A field rover carries its cameras and antenna on a slender mast that leans back from a square frame tube. This part joins the two. One is needed a year.

- The frame tube is 30 mm wide with a flat top. Two M5 screws pass through it from top to bottom, 92 mm apart along its length.
- The mast's axis crosses a point midway between the screws and 34 mm above the tube's top. It leans 17.5 degrees toward the rear, in the tube's own direction.
- The mast is a round tube of 35 mm. Its end lies 12 mm below that point along the axis, and a 5 x 40 mm cross pin passes through it 35 mm above the point, square to the lean.
- A trim collar begins 62 mm above the point.
- Mast and head weigh 1.2 kg, centred 450 mm up. Allow three times that weight sideways on rough ground.
- Outdoors, in sun and dust.

The awkward thing here is the angle: a round socket leaning 17.5 degrees on a flat base. Milled from solid it would need a tilted set-up and waste most of the block, so for a single piece I sinter it in PA12.

The base is 114 x 30 mm, as wide as the frame tube, and 18 mm thick under the screws. A 48 mm boss holds the mast in a bore of 35.3 mm, which leaves 0.15 mm all round for epoxy. The socket is 74 mm deep, about twice the tube's diameter, and the pin keeps the mast in if the bond fails.

Three times 1.2 kg at 450 mm is 16 Nm. On the boss's ring section, 7,680 mm³, that is about 2 MPa, low for nylon. Sideways the base can only lever on its 15 mm half width, so the two screws share about 1.1 kN. A 24 mm thick web fills the corner between boss and base.

The model, in build123d:

```python
"""Mast foot, placed as on the rover: x forward, z up from the ground. The frame tube's top is at z = 573, the middle between the screws at x = -314."""

import math
from build123d import *

PY = (0, 1, 0)
PZ = (0, 0, 1)
CLEAR = {3: 3.4, 4: 4.5, 5: 5.5, 6: 6.6, 8: 9}
GLUE = 0.3
FRAME_TOP = 603
RAIL_H = 30
OUTRIGGER = 30
OUTRIGGER_Z = FRAME_TOP - RAIL_H - OUTRIGGER / 2
MAST_FOOT = (-314, 607)
MAST_LEAN = 17.5
MAST_D = 35
MAST_ENDS = (-12, 535)
MAST_BOLTS = (-360, -268)
MAST_BASE_T = 18
MAST_SOCKET = 62
MAST_PINS = (35, 480)


def seat(origin, z=PZ, x=None):
    return Plane(origin, x_dir=x, z_dir=z).location


def outline(points, plane=Plane.XY, radius=0):
    with BuildSketch(plane) as sketch:
        with BuildLine():
            Polyline(*points, close=True)
        make_face()
        if radius:
            fillet(sketch.vertices(), radius)
    return sketch.sketch


def rod(points, way, d, length, mode=Mode.ADD):
    with Locations(*[seat(p, way) for p in points]):
        Cylinder(d / 2, length, align=(Align.CENTER, Align.CENTER, Align.MIN), mode=mode)


def cut(points, way, d, length):
    rod(points, way, d, length, Mode.SUBTRACT)


def slab(width, height, radius, plane=Plane.XY, centre=(0, 0)):
    with BuildSketch(plane) as sketch:
        with Locations(centre):
            RectangleRounded(width, height, radius)
    return sketch.sketch


MAST_WAY = Vector(-math.sin(math.radians(MAST_LEAN)), 0, math.cos(math.radians(MAST_LEAN)))
MAST_SEAT_Z = OUTRIGGER_Z + OUTRIGGER / 2

foot = Vector(MAST_FOOT[0], 0, MAST_FOOT[1])
with BuildPart() as p:
    extrude(slab(MAST_BOLTS[1] - MAST_BOLTS[0] + 22, OUTRIGGER, 6, Plane.XY.offset(MAST_SEAT_Z), (sum(MAST_BOLTS) / 2, 0)), MAST_BASE_T)
    rod([foot - MAST_WAY * 21], MAST_WAY, 48, 21 + MAST_SOCKET)
    extrude(outline([(foot.X - 36, MAST_SEAT_Z + 6), (foot.X + 36, MAST_SEAT_Z + 6), (foot.X + 18, foot.Z + 2), (foot.X - 26, foot.Z - 2)], Plane.XZ), 12, both=True)
    cut([foot + MAST_WAY * MAST_ENDS[0]], MAST_WAY, MAST_D + GLUE, 80)
    cut([foot + MAST_WAY * MAST_PINS[0] - Vector(0, 25, 0)], PY, 5 + GLUE, 50)
    cut([(x, 0, MAST_SEAT_Z) for x in MAST_BOLTS], PZ, CLEAR[5], MAST_BASE_T)

result = p.part
```
